Solar cables 6 mm thick, with plugs 19 mm thick, need a tray under each row of five glass modules on a roof that slopes at 7°. Taking the downslope face of the row's upper beam, the row's middle and the rafters' tops as datums, the junction boxes hang 33 mm from the beam at 0, ±970 and ±1940 mm, and their leads drop to a floor 65 mm up, pass under rails whose undersides are 120 mm up, and are tied 2320 mm left of the middle in two lanes, 21 and 39 mm from the beam. Another tray begins 160 mm from the beam, and the last 150 mm at each end of the 5246 mm frame stays free for cables that turn down the slope; the tray carries only cables, stands outdoors for 25 years, and is needed 900 times a year.

The beam can serve as one wall of the tray, so an angle is enough. I use 80 × 30 × 3 mm in S235, with the edge of its wide leg welded to the beam and its short leg standing up on the downslope side. Loose cables slide toward that leg and stay in.

Between beam and leg there are 77 mm for the cables. The leg rises 27 mm above the floor, higher than a 19 mm plug, and its top is still 28 mm below the rails.

The angle is sawn to 4900 mm. That reaches past the outermost boxes and leaves 173 mm free at each end of the frame.

Three 6 mm holes lie 12, 30 and 48 mm from the beam. A tie passes through two neighbouring holes and holds one lane between them; the middle hole serves both lanes. The same three holes are at the other end. The tray is hot-dip galvanised with its frame.

The model, in OpenSCAD:

```openscad
// Row tray. x = 0 is the row's middle, and y points up the slope: y = 80 is the edge on the beam.
// z = 0 is the underside, 62 mm above the rafters' tops.

$fn = 96;

TRAY_W = 80;
TRAY_H = 30;
TRAY_T = 3;
ROW_TRAY_L = 4900;
LANES_OUT = 30;
LANE_PITCH = 18;
ROW_TIE_X = 2320;
TRAY_HOLE_D = 6;

eps = 0.01;

module angle(length) {
    rotate([90, 0, 90])
        linear_extrude(height = length, center = true)
            polygon([
                [0, 0], [TRAY_W, 0], [TRAY_W, TRAY_T],
                [TRAY_T, TRAY_T], [TRAY_T, TRAY_H], [0, TRAY_H]
            ]);
}

module holes(tie_x) {
    for (s = [-1, 1], k = [-1, 0, 1])
        translate([s * tie_x, TRAY_W - LANES_OUT + k * LANE_PITCH, -eps])
            cylinder(d = TRAY_HOLE_D, h = TRAY_T + 2 * eps);
}

difference() {
    angle(ROW_TRAY_L);
    holes(ROW_TIE_X);
}
```
